- Lid for a small housing inside a pool robot's side wall. A sliding clamp nut moves in the housing, and its slot is open to the pool. The lid keeps the nut in and unfiltered water out.
- Datum: centre of the housing's open end; toward the nut is positive.
- Housing: ABS, 54.4 x 12.6 mm inside and 58.4 x 16.6 mm outside at the open end, with rounded corners.
- The nut's carrier must be free to draw back to 2.5 mm from the open end, for assembly; beyond that only the lid stops it.
- Pump suction: 0.05 bar, drawing the lid off with about 3.5 N.
- Never opened again; permanently wet.
- Quantity: 40,000 a year.

Since nobody opens this housing again, screws and a gasket would only add cost. I make the lid of ABS like the housing and cement the two with solvent, which holds and seals in one step. The rim gives about 270 mm² of joint, so 3.5 N of suction is only about 0.01 MPa.

The plate is 2.4 mm thick and, at 58.8 x 17 mm, covers the housing's full outline. A raised lip, 1.5 mm high, enters the opening and centres the lid while the cement sets. It stays 1 mm clear of the nut's carrier when that is drawn back for assembly. Pushed further by the bolt, the carrier meets the lip; even 50 N would put only about 0.2 MPa on the joint, which is little for cemented ABS. The lip's outside leans by 8°, so it finds its way in by hand, and the space within it is left open to save plastic.

Lip and plate draw in one direction from a plain two-plate mould, parted on the cemented face.

CAD program (build123d, mm):

```python
"""Slot back. Shuts the slider in, and keeps the pump from drawing through the slot; cemented on.
Drawn in the robot's coordinates: the centre of the housing's open end is at (0, 150, 217), and +Y points toward the nut."""

import math
from build123d import *

KNOB_Z = 217
HOUSING = (27, 6.1)
HOUSING_Y = 150
HOUSING_WALL = 2.4
Z = Vector(0, 0, 1)


def tan(degrees):
    return math.tan(math.radians(degrees))


def spot(axis, level, u, v):
    """A point of a sketch that lies square to an axis: (y, z) for "x", (x, z) for "y", (x, y) for "z"."""
    return Vector({"x": (level, u, v), "y": (u, level, v), "z": (u, v, level)}[axis])


def outline(axis, level, corners, inset=0.0):
    """A closed wire through corners (u, v) or (u, v, radius), drawn in by inset."""
    flat = [Vector(c[0], c[1]) for c in corners]
    hand = math.copysign(1, sum(a.cross(b).Z for a, b in zip(flat, flat[1:] + flat[:1])))
    runs = []
    for k, here in enumerate(flat):
        come, go = (here - flat[k - 1]).normalized(), (flat[(k + 1) % len(flat)] - here).normalized()
        here = here + Z.cross(come + go) * (hand * inset / (1 + come.dot(go)))
        if len(corners[k]) == 2:
            runs.append([here])
            continue
        radius = max(corners[k][2] - inset * math.copysign(1, hand * come.cross(go).Z), 0.2)
        half = math.acos(come.dot(go)) / 2
        runs.append([here - come * radius * math.tan(half), here + (go - come).normalized() * radius * (1 / math.cos(half) - 1), here + go * radius * math.tan(half)])
    runs = [[spot(axis, level, p.X, p.Y) for p in run] for run in runs]
    edges = []
    for run, after in zip(runs, runs[1:] + runs[:1]):
        edges += [Edge.make_three_point_arc(*run)] if len(run) == 3 else []
        edges.append(Edge.make_line(run[-1], after[0]))
    return Wire(edges)


def box(u0, u1, v0, v1, *radius):
    return [(u0, v0, *radius), (u1, v0, *radius), (u1, v1, *radius), (u0, v1, *radius)]


def slab(axis, start, end, corners, draft=0.0, inset=0.0):
    """An outline extruded along an axis; with draft it narrows toward the end."""
    first = outline(axis, start, corners, inset)
    if not draft:
        return Solid.extrude(Face(first), spot(axis, end - start, 0, 0))
    return Solid.make_loft([first, outline(axis, end, corners, inset + abs(end - start) * tan(draft))], ruled=True)


def slider_housing(grow=0.0):
    """The outline of the slider's room."""
    x, z = (size + grow for size in HOUSING)
    return box(-x, x, KNOB_Z - z, KNOB_Z + z, 2 + grow)


with BuildPart() as back:
    add(slab("y", HOUSING_Y, HOUSING_Y - HOUSING_WALL, slider_housing(HOUSING_WALL), 1))
    add(slab("y", HOUSING_Y, HOUSING_Y + 1.5, slider_housing(), 8) - slab("y", HOUSING_Y, HOUSING_Y + 2, slider_housing(-1.6), -2))

result = back.part
```
